Grippers and suction cups are carried by this part, which swings 90° at the end of a robot arm. Its pivot is a 12 mm shaft along y between fork cheeks 28 mm apart, rounded to 16 mm radius about the shaft. With the tool upright, a link with straps 14 mm apart drives a 10 mm pin, in a bush 12 mm across and long, at x = −30, z = −19 mm from the pivot. The tool face looks along x; a load of 250 N acts 132 mm out. Two cups with G1/8 threads sit 44 mm apart, one above the other, fed by one G1/8 hose from the side. Grippers use four M6 on 36 x 28 mm and two 6 mm pins, and must fit one way only. Their air and signals come through a block on the side away from the hose, at −y; two M4 x 25 screws hold it through its 16 mm, at x = 24.5 and z = 5 and 55 mm from the pivot. An M6 stop screw in the back of the plate, at y = 18, z = 63 mm, meets a cheek and sets the tool upright. An M5 set screw locks the tool to the shaft. Make 300 a year.

The load turns the tool with 250 × 0.132 = 33 N m, which the link must hold. Face, hub and crank are therefore one piece, milled from 6061-T6, with no joint between them to work loose. The crank is 13.6 x 24 mm; its stress stays below 33,000 / (13.6 × 24² / 6) = 25 MPa.

The hub is 27 mm wide and the crank 13.6 mm, so they clear the cheeks by 0.5 mm and the straps by 0.2 mm a side. The face plate, 48 x 84 x 15 mm, starts 17 mm from the pivot, 1 mm clear of the fork.

Vacuum needs no outside pipe: a 7 mm channel drilled from the top meets both cup threads and the side inlet, and a plug closes its mouth. The two pin holes are placed unevenly, so a gripper can't go on upside down. Shaft and bush seats are reamed in one set-up.

CAD program (OpenSCAD, mm):

```openscad
// Tool plate. Plate, hub and crank in one. A drilled channel leads the vacuum to two cups, which hold a moulding of 0.75 kg upright; a heavier one gets a gripper of its own in their place

$fn = 96;
eps = 0.01;

// rotations that point z along each way; the tool face looks to +x, the shaft runs along y
DOWN = [180, 0, 0];
REAR = [0, -90, 0];
FAR = [-90, 0, 0];
NEAR = [90, 0, 0];
BOTH = [-1, 1];

M4_PITCH = 0.7;
G18 = 9.73;
G18_CORE = 8.8;
LEAD_IN = 0.5;
CRANK = [-30, 0, -19];
STRAP_GAP = 14;
FORK_W = 44;
FORK_GAP = 28;
FORK_R = 16;
MILLED_R = 6.5;
SHAFT_D = 12;
HUB_W = 27;
HUB_R = 12;
CRANK_W = STRAP_GAP - 0.4;
BUSH_D = 12;
TOOL_W = 48;
TOOL_H = 84;
TOOL_T = 15;
TOOL_BACK = FORK_R + 1;
TOOL_MIDDLE = [TOOL_BACK + TOOL_T / 2, 0, TOOL_H / 2 - HUB_R];
TOOL_AT = TOOL_MIDDLE + [TOOL_T / 2, 0, 0];
TOOL_PORTS_AT = TOOL_MIDDLE - [0, TOOL_W / 2, 0];
TOOL_PORTS_W = 16;
STOP_SCREW_AT = TOOL_AT + [0, (FORK_W + FORK_GAP) / 4, 33];  // its head meets the far cheek and sets the tool upright
CUPS = [for (s = BOTH) TOOL_AT + [0, 0, s * 22]];
CHANNEL_D = 7;
CHANNEL_L = 63;
VACUUM_INLET = TOOL_MIDDLE + [0, TOOL_W / 2, 0];
CHANNEL_MOUTH = TOOL_MIDDLE + [0, 0, TOOL_H / 2];

// four M6 and two pin holes, uneven so that a gripper fits one way only
TOOL_HOLES = [for (i = BOTH, j = BOTH) TOOL_AT + [0, i * 18, j * 14]];
TOOL_PINS = [TOOL_AT + [0, -18, 0], TOOL_AT + [0, 18, -28]];
TOOL_PORT_SCREWS = [for (s = BOTH) TOOL_PORTS_AT + [0, 0, s * 25]];
TOOL_PORT_SCREW_L = 25;

// Holes that run from the points along way.
module bore(points, way, d, depth, lead_in = 0) {
    for (p = points)
        translate(p) rotate(way) {
            translate([0, 0, -eps])
                cylinder(d = d, h = depth + eps);
            if (lead_in > 0)
                translate([0, 0, -eps])
                    cylinder(r1 = d / 2 + lead_in + eps, r2 = d / 2 - eps, h = lead_in + 2 * eps);
        }
}

// Blind threads with room for the tap.
module tapped(points, way, m, pitch, length, grip) {
    depth = ceil(length - grip + 1.5 * pitch);
    bore(points, way, m, depth);
    bore(points, way, m - pitch, depth + 2 * pitch);
}

module side() {
    offset(r = -MILLED_R) offset(delta = MILLED_R) {
        hull() {
            circle(HUB_R);
            translate([CRANK.x, CRANK.z]) circle(HUB_R);
        }
        translate([0, -HUB_R]) square([TOOL_BACK + TOOL_T, 2 * HUB_R]);
        translate([TOOL_BACK, -HUB_R]) square([TOOL_T, TOOL_H]);
    }
}

// Clears both sides behind a shoulder, down to a width.
module shoulders(shoulder, wide) {
    for (m = [0, 1])
        mirror([0, m, 0])
            translate([-TOOL_H, wide / 2, -TOOL_H])
                cube([TOOL_H + shoulder, TOOL_W, 2 * TOOL_H]);
}

difference() {
    rotate([90, 0, 0])
        linear_extrude(TOOL_W, center = true)
            side();

    shoulders(TOOL_BACK, HUB_W);
    shoulders(-HUB_R, CRANK_W);

    bore([[0, -HUB_W / 2, 0]], FAR, SHAFT_D + 0.03, HUB_W + eps, LEAD_IN);  // slides over the shaft
    bore([CRANK - [0, CRANK_W / 2, 0]], FAR, BUSH_D, CRANK_W + eps, LEAD_IN);  // H7
    bore([[0, 0, HUB_R]], DOWN, 5, HUB_R - SHAFT_D / 2 + 1);  // M5 set screw
    bore(concat(TOOL_HOLES, TOOL_PINS, [STOP_SCREW_AT]), REAR, 6, TOOL_T + eps);  // M6, and H7 for the pins
    tapped(TOOL_PORT_SCREWS, FAR, 4, M4_PITCH, TOOL_PORT_SCREW_L, TOOL_PORTS_W);
    bore(CUPS, REAR, G18, 9);
    bore(CUPS, REAR, G18_CORE, (TOOL_T + CHANNEL_D) / 2 + 0.5);
    bore([VACUUM_INLET], NEAR, G18, 8);
    bore([VACUUM_INLET], NEAR, G18_CORE, TOOL_W / 2 + 5);
    bore([CHANNEL_MOUTH], DOWN, 8, 11);  // M8 x 1 for a taper plug
    bore([CHANNEL_MOUTH], DOWN, CHANNEL_D, CHANNEL_L);
}
```
